Handle and centring bush in one, for the loose lid of a centrifuge rotor. All heights are from the lid's outer face.
- The lid is 2 mm sheet with a 22.2 mm hole in a flat pad 40 mm across. It weighs 16 N and is lifted with one hand, often gloved.
- A standard circlip, 22 × 1.2 mm, holds the part from below.
- A steel guide pin, 9.8 mm thick with a round tip, stands on a post whose top is at −15.5 mm. It ends at +26.5 mm, and the part slides down over it.
- At speed the lid's centre is drawn down. It may sink 2.5 mm, then this part must stop it on the post.
- The chamber leaves 43 mm above the lid.
- It is washed and steamed at 121 °C, and 400 are needed a year.

Brass slides on the steel pin without galling, and C360 turns quickly. Neck, groove, bore and countersink come from one chucking, so the bore is true to the neck that centres the lid.

The neck is 22 mm across and 13.3 mm long: the post lies 15.5 mm down, which leaves this part 2.2 mm of sink. The groove starts 2.2 mm below the shoulder, so the circlip closes on the 2 mm sheet with little play. But when the neck stands on the post, it is the circlip that holds the lid up, and the lid first sinks through that play: 2.2 + 1.3 − 1.2 − 2 = 0.3 mm. So the lid sinks 2.2 + 0.3 = 2.5 mm, as allowed; with a 13 mm neck it would sink 2.8 mm, 0.3 mm too far. A 10 mm bore runs right through, with 0.2 mm of play on the pin, and its lower end opens to 17 mm to find the pin's tip.

For the hand, a 51 mm head overhangs the 30 mm body by 10.5 mm all round, with 22.5 mm of height under it for fingers. The whole stands 26.5 mm high, level with the pin's end.

CAD program (build123d, mm):

```python
"""Knob."""

from build123d import *

SHEET = 2
BREAK = 0.5
HEAD_D, HEAD_T, HEAD_ROUND, KNOB_H, KNOB_D, KNOB_ROUND, KNOB_BORE = 51, 4, 1.5, 26.5, 30, 3, 10
NECK_D = 22
NECK_L = 13.3  # stands on the post after 2.2; the circlip's play lets the lid sink 0.3 more
SINK_D = 17
GROOVE_DOWN = SHEET + 0.2
CLIP_GROOVE = 21
GROOVE_W = 1.3


def corner(sketch, x, y):
    """The sketch's corner at x, y."""
    return sketch.vertices().sort_by_distance((x, y, 0))[0]


under = KNOB_H - HEAD_T
with BuildPart() as knob:
    with BuildSketch(Plane.XZ) as side:
        Polygon((KNOB_BORE / 2, -NECK_L), (NECK_D / 2, -NECK_L), (NECK_D / 2, 0), (KNOB_D / 2, 0), (KNOB_D / 2, under),
                (HEAD_D / 2, under), (HEAD_D / 2, KNOB_H), (KNOB_BORE / 2, KNOB_H), align=None)
        fillet(side.vertices().group_by(Axis.X)[-1], HEAD_ROUND)
        fillet(corner(side, KNOB_D / 2, under), KNOB_ROUND)
        chamfer(corner(side, KNOB_BORE / 2, -NECK_L), (SINK_D - KNOB_BORE) / 2)  # finds the guide pin
        chamfer([corner(side, NECK_D / 2, -NECK_L), corner(side, KNOB_BORE / 2, KNOB_H)], BREAK)
        with Locations((CLIP_GROOVE / 2, -GROOVE_DOWN)):
            Rectangle(NECK_D, GROOVE_W, align=(Align.MIN, Align.MAX), mode=Mode.SUBTRACT)
    revolve(axis=Axis.Z)

result = knob.part
```
